A clock spring rewinds our lifeline. It lies in a round plastic cup that turns with the drum, and the cup needs a lid to keep the greased strip in. Measure from the drum's middle, on its axis: the cup's open end lies at z = -35.5 and faces -z.

The cup's wall has an inner radius of 81 mm. Outside it stand four screw bosses of 3.4 mm radius, centred on a radius of 84.5 mm, every 90°, for 3 mm countersunk thread-forming screws with 5.6 mm heads. A fixed arbor, 27.7 mm in diameter, passes through the middle.

Room is tight. A fixed steel plate stands 3.5 mm behind the cup's end, and the drum can float 0.5 mm toward it. A fixed housing beside the drum comes within 91 mm of the axis. The strip pushes only lightly on the lid. Temperatures run from -40 to 54 °C. Yearly need: 10,000.

The 3.5 mm behind the cup has to hold the lid, the drum's float and a running gap. A flat disc 2 mm thick leaves 1.5 mm to the steel plate, and still 1 mm when the drum has floated back.

Two millimetres also suits the screws: their countersinks are 1.3 mm deep, so the heads lie flush and 0.7 mm of straight hole remains under each.

The radius is 88.6 mm. That covers the screw bosses, which reach 87.9 mm, and passes the fixed housing with 2.4 mm to spare. The hole in the middle is 30 mm wide, a little over 1 mm clear of the arbor all round, since one turns and the other does not.

It is moulded in PC-ABS, parted on its flat face and gated beside the hole, with draft on the rim. The strip's light push calls for no ribs, and there is no depth for them.

The part in CadQuery (millimetres):

```python
"""Spring lid. The z axis is the drum's; the cup's open end lies at z = -35.5, and the lid's outside faces -z."""

from math import cos, radians, sin, tan
import cadquery as cq


def polar(radius, angle):
    return radius * cos(radians(angle)), radius * sin(radians(angle))


DRAFT = 2
BEARING_HOLE = 28
CUP_END = -35.5
LID_T = 2
LID_R = 88
LID_SCREW_R = 84.5
LID_SCREWS = [polar(LID_SCREW_R, 45 + 90 * k) for k in range(4)]

# The drafted disc with the hole that clears the arbor
lid = (
    cq.Workplane("XZ")
    .polyline([
        (BEARING_HOLE / 2 + 1, CUP_END),
        (LID_R + 0.6, CUP_END),
        (LID_R + 0.6 - LID_T * tan(radians(DRAFT)), CUP_END - LID_T),
        (BEARING_HOLE / 2 + 1, CUP_END - LID_T),
    ])
    .close()
    .revolve(360, (0, 0, 0), (0, 1, 0))
)

# The room for countersunk screws whose heads lie flush with the outside
head = 2.24 * 2.5 / 2 + 0.1
lid = (
    lid.faces("<Z")
    .workplane(origin=(0, 0, 0))
    .pushPoints(LID_SCREWS)
    .cskHole(3.2, 2 * head, 90)
)

result = lid
```
